We need a stiffener for the foot of a welded steel column that carries a robot on a press. The column's leg stands on a foot plate 22 mm thick and 240 mm wide.

Datum: the line where the leg's outer face meets the top of the foot plate, in the stiffener's middle plane. The leg's face rises 436 mm to the underside of a top plate, which reaches 65 mm outward. The foot plate reaches at least 285 mm outward. The leg offers 25 mm or more of flat face either side of the middle plane.

Three screws hold the foot plate down 255 mm out. The nearest lies 5 mm to one side of the middle plane and has a 37 mm washer. The others lie 70 and 145 mm to the other side. When the robot reaches out, the three pull with 6 kN together. The plate must not bend under that. We build 600 of these a year, for use indoors.

The screws pull 6 kN at 255 mm, so 1,530 N m arrives at the leg. The foot plate alone would take it at 1.53 × 10⁶ / (240 × 22² / 6) = 79 MPa, and flex. An upright plate as tall as the leg has far more depth: 20 × 436² / 6 gives 2.4 MPa.

So the gusset is one flat piece of 20 mm S235, plasma-cut and welded along the leg and both plates. It needs no machining, because three of its edges end in welds and the slope touches nothing.

It tapers, as the moment does. The foot runs out 222 mm, which leaves 14 mm to the washer for the weld round the toe. From there out to the line of the screws the foot plate works alone, over 33 mm and at about 10 MPa. It also carries the pull of the two farther screws sideways to the gusset's face, over 60 and 135 mm: 2 kN × (60 + 135) mm is 390 N m. Counted on only 100 mm of plate, that makes 3.9 × 10⁵ / (100 × 22² / 6) = 48 MPa, a fifth of the yield strength of S235, so the plate takes no set. It still flexes a little: the farthest screw lifts such a strip by 2,000 × 135³ / (3 × 210,000 × 100 × 22³ / 12) = 0.09 mm, and with the other screw's pull and the twist of gusset and plate it stays under 0.3 mm. Without the gusset the plate would lift by 6,000 × 255³ / (3 × 210,000 × 240 × 22³ / 12) = 0.74 mm at the screws. The top is 50 mm wide, 15 mm inside the top plate's edge, so that there is a ledge to weld against. The column is powder-coated after welding.

CAD program (CadQuery, mm):

```python
"""Riser gusset."""

import cadquery as cq

PLATE, FACED = 20, 22  # ribs; plates that are faced after welding
RISER_TOP = 480
RISER_HEIGHT = RISER_TOP - 2 * FACED
GUSSET_TOP, GUSSET_FOOT = 50, 222  # the toe and its weld stay clear of the platen screw's washer

result = (
    cq.Workplane("XZ")
    .polyline([(0, 0), (GUSSET_FOOT, 0), (GUSSET_TOP, RISER_HEIGHT), (0, RISER_HEIGHT)])
    .close()
    .extrude(PLATE / 2, both=True)
)
```
